Technicians must get at the battery, fuses and pump of our truck from above, so this opening needs a cover that one person can lift off. 200 a year, indoors.

Take y from the bumper and z from the ground. The cover lies on the top edges of two side plates, 390 to 410 mm from the centreline. The edges run level at z 1110 to y 596, then fall 14°, with a 500 mm radius between. They have M6 threads at y 700 and 920.

In front, a fixed sheet of the same level ends at y 524.5. At the back a bulkhead stands from y 948, its top at z 1017. Weld fillets there need 9 mm beside the side plates.

Two bow handles with M5 threads 120 mm apart belong on it, centred at y 730, 270 mm either side of the middle. The battery's lifting eyes reach z 935. Nothing is stored on top.

One person has to lift it, so weight counts. A sheet of 3 mm S235, 820 mm wide, comes to about 8.8 kg, and two handles share that.

The sheet is laser cut and then folded to the line of the side plates: level, a wide 500 mm curve, and a 14° slope. It starts 1 mm behind the fixed sheet, so the two tops meet evenly.

At the back a 25 mm lip turns down. It hangs 0.5 mm in front of the bulkhead and overlaps it by 19 mm. That closes the gap above the bulkhead, stiffens the rear edge and locates the lid before any screw is in. The lip is cut back to 762 mm, so it drops in between the side plates clear of the weld fillets.

Four 6.6 mm holes take M6 screws into the side plates. The handles are screwed on from below through 5.5 mm holes. Over the battery's eyes there is more than 100 mm of room.

The model, in build123d:

```python
"""Battery lid. Lifts straight off the battery, the fuses and the power pack; its lip drops in between the side plates and hangs 0.5 mm in front of the bulkhead."""

import math
from build123d import *

HALF = 410
PLATE = 20
INSIDE = HALF - PLATE
WELD_ROOM = 9  # what is bolted into the frame keeps this far from its walls, to clear the 8 mm fillet welds
BULKHEAD_Y, BULKHEAD = 960, 12
DECK_Z = 1110
DECK_BREAK = 596
DECK_FALL = 14
DECK_BOW = 500
DECK = 3
DECK_SEAM = 525
LID_SCREWS = (700, 920)
LID_LIP = 25
GRIP_AT = (270, 730)
GRIP = (120, 36)
CLEAR = {3: 3.4, 4: 4.5, 5: 5.5, 6: 6.6, 8: 9, 10: 11, 12: 13.5, 16: 17.5, 20: 22}
CUT = Mode.SUBTRACT


def sin(a):
    return math.sin(math.radians(a))


def cos(a):
    return math.cos(math.radians(a))


def tan(a):
    return math.tan(math.radians(a))


def both(half):
    """The right half of an outline, and its mirror image after it."""
    return half + [(-p[0], *p[1:]) for p in half[::-1]]


def path(points, close=False):
    """Lines through (x, y) or (x, y, radius), with each such corner rounded."""
    spots, corners = [Vector(*p[:2]) for p in points], []
    for k, (p, spot) in enumerate(zip(points, spots)):
        if len(p) < 3:
            corners.append([spot])
            continue
        a, b = (spots[k - 1] - spot).normalized(), (spots[(k + 1) % len(spots)] - spot).normalized()
        half = math.acos(a.dot(b)) / 2
        corners.append([spot + a * p[2] / math.tan(half), spot + (a + b).normalized() * p[2] * (1 / math.sin(half) - 1), spot + b * p[2] / math.tan(half)])
    edges = []
    for corner, after in zip(corners, corners[1:] + corners[:close]):
        edges += [Edge.make_three_point_arc(*corner)] if len(corner) > 1 else []
        edges += [Edge.make_line(corner[-1], after[0])] if (corner[-1] - after[0]).length > 1e-6 else []
    return Wire(edges)


def outline(points):
    area = sum(a[0] * b[1] - a[1] * b[0] for a, b in zip(points, points[1:] + points[:1]))
    return Face(path(points if area > 0 else points[::-1], True))


def shifted(points, by):
    """An open run of corners, moved to its left."""
    ways = [(Vector(*b[:2]) - Vector(*a[:2])).normalized() for a, b in zip(points, points[1:])]
    out = []
    for p, a, b in zip(points, ways[:1] + ways, ways + ways[-1:]):
        step = Vector(-a.Y - b.Y, a.X + b.X) * by / (1 + a.dot(b))
        out.append((p[0] + step.X, p[1] + step.Y, *(r - by * math.copysign(1, a.cross(b).Z) for r in p[2:])))
    return out


def strip(points, thickness):
    """The section of bent sheet that lies to the left of a run of corners."""
    return outline(points + shifted(points, thickness)[::-1])


def facing(at, way, x=None):
    """A place whose z points that way."""
    return Plane(at, x or ((0, 1, 0) if abs(way[0]) > 0.9 else (1, 0, 0)), way).location


def rods(d, z0, z1, points=((0, 0),), mode=Mode.ADD, on=Plane.XY):
    with Locations(*[on.location * Pos(*p, (z0 + z1) / 2) for p in points]):
        Cylinder(d / 2, abs(z1 - z0), mode=mode)


def drill(d, points=((0, 0),), z0=-500, z1=500, on=Plane.XY):
    rods(d, z0, z1, points, CUT, on)


def deck_z(y):
    return DECK_Z - max(y - DECK_BREAK, 0) * tan(DECK_FALL)


def deck_up(y):
    return (0, sin(DECK_FALL), cos(DECK_FALL)) if y > DECK_BREAK else (0, 0, 1)


def deck_fixings(ys):
    return [facing((s * (HALF - PLATE / 2), y, deck_z(y)), deck_up(y)) for y in ys for s in (1, -1)]


def deck_sheet(line, screws):
    extrude(strip(line, DECK).moved(Plane.YZ.location), HALF, both=True)
    for place in deck_fixings(screws):
        drill(CLEAR[6], z0=-1, z1=5, on=Plane(place))


def grip_places():
    return [facing((x, y, deck_z(y)), deck_up(y)) * Rot(0, 0, 90) for x, y in both([GRIP_AT])]


GRIP_SCREWS = both([(GRIP[0] / 2, 0)])

end = BULKHEAD_Y - BULKHEAD - DECK - 0.5
with BuildPart() as lid:
    deck_sheet([(DECK_SEAM + 0.5, DECK_Z), (DECK_BREAK, DECK_Z, DECK_BOW), (end, deck_z(end), 4), (end, deck_z(end) - LID_LIP)], LID_SCREWS)
    for s in (-1, 1):
        extrude(outline([(s * x, y) for x, y in ((INSIDE - WELD_ROOM, 0), (HALF + 1, 0), (HALF + 1, 30), (INSIDE - WELD_ROOM, 30))]).moved(facing((0, end - 10, deck_z(end - 10)), deck_up(end))), 40, both=True, mode=CUT)
    for place in grip_places():
        drill(CLEAR[5], GRIP_SCREWS, -1, 5, Plane(place))

result = lid.part
```
